Fingers, wires and dust must stay out of a pump's crank space, and this part closes its open end. From the crank axis, the mouth runs from −17.9 to 16.7 mm across and from −20.5 to 22 mm in height. The case's flanks lie at ±20.4 mm across. Each has a ledge centred at the height of the axis, 6 mm wide and 0.8 mm proud, ending 7.4 mm behind the mouth. Mounting ears project past the mouth on the + side beyond 16.8 mm, at heights of 7.5 to 20.5 mm above and below the axis. From 22 mm upward, the deck that carries the pump's head projects 6.5 mm past the mouth. Inside, a crank of 13.2 mm radius turns 1.5 mm behind the mouth. The cover sees only vibration at 75 Hz and comes off for service without tools; 3,000 a year are made.

Two snap hooks do the holding, so the material must bend. Clipping over a ledge deflects a hook by about 0.6 mm. With a 1.4 mm root and 7.5 mm length the strain is 1.5 × 1.4 × 0.6/7.5² = 2.2%, which plain nylon takes and glass-filled nylon might not. I mould it as a 2 mm plate. The hooks stand on tabs at the height of the axis, between the ears, and the plate stops short of the ears on that side and of the deck at the top. Hook barbs normally need slides in the mould. A window through the plate under each barb lets the tool reach it straight, so a simple two-plate mould is enough. A lip 1.5 mm high fits the mouth with 0.2 mm play and locates the cover, so the hooks only hold it on. The lip keeps to the edge of the mouth, clear of the turning crank.

CAD program (CadQuery, mm):

```python
"""Crank cover. From the crank axis, X runs across and Y up; Z runs from the mouth into the case."""

from math import radians, tan
import cadquery as cq

DRAFT = 1
FINE_DRAFT = 0.6
CASE_WALL = 2.5
CASE_END = -13.5
CASE_FOOT = -23
DECK = 27
DECK_T = 5
EAR_X = 36
EAR_T = 3
EAR_Y = 18.4
EAR_ROOT = EAR_T + 2 * (EAR_X - CASE_END) * tan(radians(FINE_DRAFT))
CASE_W = 2 * EAR_Y + EAR_ROOT
CRANK_ROOM = (CASE_WALL - CASE_W / 2, EAR_Y - EAR_T / 2 - 0.2), (CASE_FOOT + CASE_WALL, DECK - DECK_T)  # its mouth, across and in height
HOOK_L, HOOK_W, HOOK_PLAY, CATCH_H, COVER_T = 7.5, 6, 0.2, 0.8, 2
HOOK_X = CASE_W / 2 + CATCH_H + HOOK_PLAY


def slope(length, angle=DRAFT):
    return length * tan(radians(angle))


def patch(across, up):
    """A rectangle between these limits."""
    return cq.Workplane("XY").polyline([(across[i], up[j]) for i, j in ((0, 0), (1, 0), (1, 1), (0, 1))]).close()


cover = (
    patch((-CASE_W / 2, CRANK_ROOM[0][1] - HOOK_PLAY), (CASE_FOOT, DECK - DECK_T - HOOK_PLAY))
    .extrude(-COVER_T)
    .union(cq.Workplane("XY").rect(2 * HOOK_X + 2.8, HOOK_W + 6).extrude(-COVER_T))
)
windows = (  # the mould reaches the barbs through these windows
    cq.Workplane("XY")
    .pushPoints([(1 - HOOK_X, 0), (HOOK_X - 1, 0)])
    .rect(2, HOOK_W + 1)
    .extrude(-COVER_T)
)
lip = (  # locating lip
    patch(*CRANK_ROOM).offset2D(-HOOK_PLAY).extrude(1.5)
    .cut(patch(*CRANK_ROOM).offset2D(-HOOK_PLAY - 1.2).extrude(1.5))
)

hook_top = HOOK_L + 2.4
hook_sides = (
    cq.Workplane("YZ")
    .polyline([(-HOOK_W / 2, 0), (HOOK_W / 2, 0),
               (HOOK_W / 2 - slope(hook_top), hook_top), (-HOOK_W / 2 + slope(hook_top), hook_top)])
    .close()
    .extrude(3, both=True)
)
hook = (
    cq.Workplane("XZ")
    .polyline([(1.4, 0), (1, HOOK_L + 2.4), (0.2, HOOK_L + 2.4), (-CATCH_H, HOOK_L + 0.4), (-CATCH_H, HOOK_L),
               (-slope(HOOK_L), HOOK_L), (0, 0)])
    .close()
    .extrude(HOOK_W / 2, both=True)
    .intersect(hook_sides)
    .translate((HOOK_X, 0, 0))
)

result = (
    cover.cut(windows)
    .union(lip)
    .union(hook)
    .union(hook.rotate((0, 0, 0), (0, 0, 1), 180))
)
```
